Each of the four doors on our outdoor switchgear must be bonded to earth by a flexible 16 mm² lead. I need the connection point on the door: 1,600 a year.

Take the door's inner face as zero. The door is 3 mm mild steel, and your part is welded to that face before powder coating. The lead ends in an M8 ring terminal, 1.5 mm thick, held by an M8 × 16 bolt put in from inside the cabinet. No hole may show on the door's outside. On its way to the hinge side the lead crosses the door's edge flange, which stands up to 24 mm; the ring should sit above that edge.

The joint must stay conductive outdoors without paint under the ring, and survive the bolt being removed for service.

The contact face has to stay bare, so plain steel would rust under the ring. Stainless 304 needs no coating there and still welds to the mild steel door.

It is turned from bar, 20 mm across and 25 mm long. That length puts the ring 1 mm above the 24 mm flange, so the lead passes over the edge instead of chafing on it.

The M8 thread is blind, to keep the door's outer face whole. It is 17 mm deep. The bolt reaches 16 − 1.5 = 14.5 mm into it, so it clamps the ring before it runs out of thread. Facing, turning, tapping and parting off are all done in one chucking.

The part in CadQuery (millimetres):

```python
"""Earth boss. Welded inside a door, with its face left bare."""

import cadquery as cq

EARTH_BOSS_D, EARTH_BOSS_L, EARTH_BOSS_THREAD = 20, 25, 17
JOINT_D = 12.7
THREAD_PITCH = {4: 0.7, 6: 1, 8: 1.25, 10: 1.5, 12: 1.75, JOINT_D: 1.954, 16: 2}


def blind_thread(d, depth, mouth, inward):
    """The profile of a tapped hole from its mouth to the drill's point."""
    core, drilled = round(d - THREAD_PITCH[d] + 0.01, 1) / 2, depth + 2 * THREAD_PITCH[d]
    return [(r, mouth + inward * z) for r, z in ((d / 2, 0), (d / 2, depth), (core, depth), (core, drilled), (0, drilled + 0.6 * core))]


r = EARTH_BOSS_D / 2
boss = (
    cq.Workplane("XZ")
    .polyline([(0, 0), (r, 0), (r, EARTH_BOSS_L - 0.5), (r - 0.5, EARTH_BOSS_L), *blind_thread(8, EARTH_BOSS_THREAD, EARTH_BOSS_L, -1)])
    .close()
    .revolve(360, (0, 0, 0), (0, 1, 0))
)

result = boss
```
